- Closes the cell compartment at the toe of a foot pedal. The user opens it by hand from above; it must stay on when the pedal is kicked or carried.
- Datum (x, y, z): centre line, toe wall, floor; mm.
- Base: flat deck at z 32.3, running back to a step at y 23.3. Outside the seam the base is 130 wide, with 14 mm toe corners and 1° draft. Behind the step its top is at z 37 with 3.5 mm edge radii; the cover continues these faces. The pedal's well in the base, 50 mm in radius about x 0, y 76, has the same edge radius, which begins at y 22.6 and so reaches into the cover.
- Deck slots at x ±52.5 to ±56.9, 6.4 long, centred on y 14.5. From each slot's outer edge a wall hangs down to z 21; its lower edge is the catch.
- Two keys on the deck, outer faces at x ±62.7, 1.2 high.
- A notch in the base's side wall at x -65, y 12 to 22, bares the cover's lower edge for a fingernail or coin.
- Two cells end to end, axis y 15, tops at z 32.8 to 33.0; they must not jump out.
- A label, 40 x 11, lies below the surface.
- 20,000 a year, dry rooms.

The catches lie deep below the deck, and that allows long, gentle clips. Each is 2 mm thick, 6 mm wide and 14.8 mm long from ceiling to barb. It bends 0.8 mm to pass its catch: 1.5 x 2 x 0.8/14.8² = 1.1% strain, which ABS bears repeatedly.

The barbs lead in at 25° and hold on a 45° face. A steeper face of 60° locks once friction reaches 1/tan 60° = 0.58, and ABS on ABS can reach 0.6 or more, so the cover might not open by hand. At 45° the limit is 1/tan 45° = 1. At a friction of 0.6 each clip lets go at (0.6 + 1)/(1 - 0.6) = 4 times its bending force of about 7 N, or 28 N. That force depends on friction and needs a test. Without any friction the two clips still hold 2 x 7 = 14 N, over 40 times the 0.31 N that cover and cells weigh. Sideways knocks go to the deck keys, which the side walls pass with about 0.25 mm to spare.

It is an injection moulding with 2 mm walls and a slide for each barb. A rib under the back edge stands on the deck, so the edge can't be pushed in. A second rib ends at z 33.2, just above the cells. The label recess is 41 x 12 mm and 1 mm deep, and the ceiling drops with it to keep the wall even.

CAD program (OpenSCAD, mm):

```openscad
// Cover.

$fn = 96;

WALL = 2;
RIB = 1.2;
DRAFT = 1;
RIB_DRAFT = 0.5;
PLAY = 0.2;
WIDTH = 131;
RIM_Z = 2;
TOP_Z = 37;
CORNER_R = 14.5;
EDGE_R = 3.5;
WELL_Y = 76;
WELL_R = 50;
SEAM_Y = 23.3;
SEAM_Z = 32.3;
SEAM_GAP = 0.1;
LABEL = [41, 12];
LABEL_Y = 13.5;
LABEL_R = 2.5;
LABEL_DEPTH = 1;
LABEL_FLANK = 20;
CLIP_X = 55.5;
CLIP_Y = 14.5;
CLIP_W = 6;
CLIP_T = 2;
CATCH_Z = 21;
BARB = 1.2;
BARB_LEAD = 3;
BARB_HOLD = 45;
CLIP_GAP = 0.4;
BAY_X = 49.8;
BAY_Y = 15;
HOLD_Z = 33.2;
SIDES = [-1, 1];

EDGE_STEPS = 24;
eps = 0.01;

function rise(run, angle) = run * tan(angle);

CREST_Z = CATCH_Z - rise(BARB - CLIP_GAP, 90 - BARB_HOLD);
ceiling = TOP_Z - WALL;
face = CLIP_X + CLIP_T / 2;
back = SEAM_Y - SEAM_GAP;

// The round top edge of a drafted wall, as [setback, z]; the setback is 0 at the height foot
function edge(inset, foot) =
    let (
        r = EDGE_R - inset,
        z = TOP_Z - inset - r,
        setback = rise(z - foot, DRAFT) + r / cos(DRAFT)
    )
    [for (i = [0 : EDGE_STEPS])
        let (a = DRAFT + (90 - DRAFT) * i / EDGE_STEPS)
        [setback - r * cos(a), z + r * sin(a)]];

// The toe without its well, with round corners
module toe(inset) {
    r = CORNER_R - inset;
    hull()
        for (s = SIDES, y = [CORNER_R, WELL_Y])
            translate([s * (WIDTH / 2 - CORNER_R), y, 0])
                rotate_extrude()
                    polygon(concat(
                        [[0, RIM_Z], [r, RIM_Z]],
                        [for (p = edge(inset, RIM_Z)) [r - p[0], p[1]]],
                        [[0, TOP_Z - inset]]
                    ));
}

// The well, flared by the round edge around it
module well(inset) {
    r = WELL_R + inset;
    top = TOP_Z - inset;
    rim = [for (p = edge(inset, TOP_Z)) [r + p[0], p[1]]];
    translate([0, WELL_Y, 0])
        rotate_extrude($fn = 360)
            polygon(concat(
                [[0, 0], [r - rise(TOP_Z, DRAFT), 0]],
                rim,
                [[rim[EDGE_STEPS][0], top + eps], [0, top + eps]]
            ));
}

// The solid toe of base and cover, as far as the well, or the room inside it
module housing(inset) {
    difference() {
        toe(inset);
        well(inset);
    }
}

// The label's recess, or with a margin the wall around it, down from z
module label(margin, z) {
    r = LABEL_R + margin;
    hull()
        for (sx = SIDES, sy = SIDES)
            translate([
                sx * (LABEL[0] / 2 - LABEL_R),
                LABEL_Y + sy * (LABEL[1] / 2 - LABEL_R),
                z - LABEL_DEPTH
            ])
                cylinder(
                    h = LABEL_DEPTH + eps,
                    r1 = r - rise(LABEL_DEPTH, LABEL_FLANK),
                    r2 = r + rise(eps, LABEL_FLANK)
                );
}

// The cover's share of the housing
module seam() {
    rotate([90, 0, 90])
        linear_extrude(height = 2 * WIDTH, center = true)
            polygon([
                [0, SEAM_Z],
                [back, SEAM_Z],
                [back - rise(TOP_Z + 1 - SEAM_Z, DRAFT), TOP_Z + 1],
                [0, TOP_Z + 1]
            ]);
}

module shell() {
    difference() {
        intersection() {
            housing(0);
            seam();
        }
        housing(WALL);
    }
}

module rib(y, z) {
    translate([-BAY_X, y - RIB / 2, z])
        cube([2 * BAY_X, RIB, ceiling - z + eps]);
}

module clip() {
    foot = CREST_Z - BARB_LEAD;
    slope = rise(ceiling - foot, RIB_DRAFT);
    tip = [CLIP_T - 2 * slope, CLIP_W - 2 * slope];

    translate([CLIP_X, CLIP_Y, foot])
        linear_extrude(
            height = ceiling - foot + eps,
            scale = [CLIP_T / tip[0], CLIP_W / tip[1]]
        )
            square(tip, center = true);

    translate([0, CLIP_Y, 0])
        rotate([90, 0, 0])
            linear_extrude(height = CLIP_W - 2 * PLAY, center = true)
                polygon([
                    [face - PLAY, foot],
                    [face + BARB, CREST_Z],
                    [face - PLAY, CREST_Z + rise(BARB + PLAY, 90 - BARB_HOLD)]
                ]);
}

module cover() {
    // Label recess, with the wall following it
    difference() {
        union() {
            shell();
            label(WALL, ceiling);
        }
        label(0, TOP_Z);
    }

    // A rib under the back edge stands on the base's deck; another keeps the cells down
    rib(SEAM_Y - WALL / 2, SEAM_Z);
    rib(BAY_Y, HOLD_Z);

    // Two clips; their barbs lead in at 25 degrees and hold at 45, as friction can lock a steeper face
    clip();
    mirror([1, 0, 0]) clip();
}

cover();
```
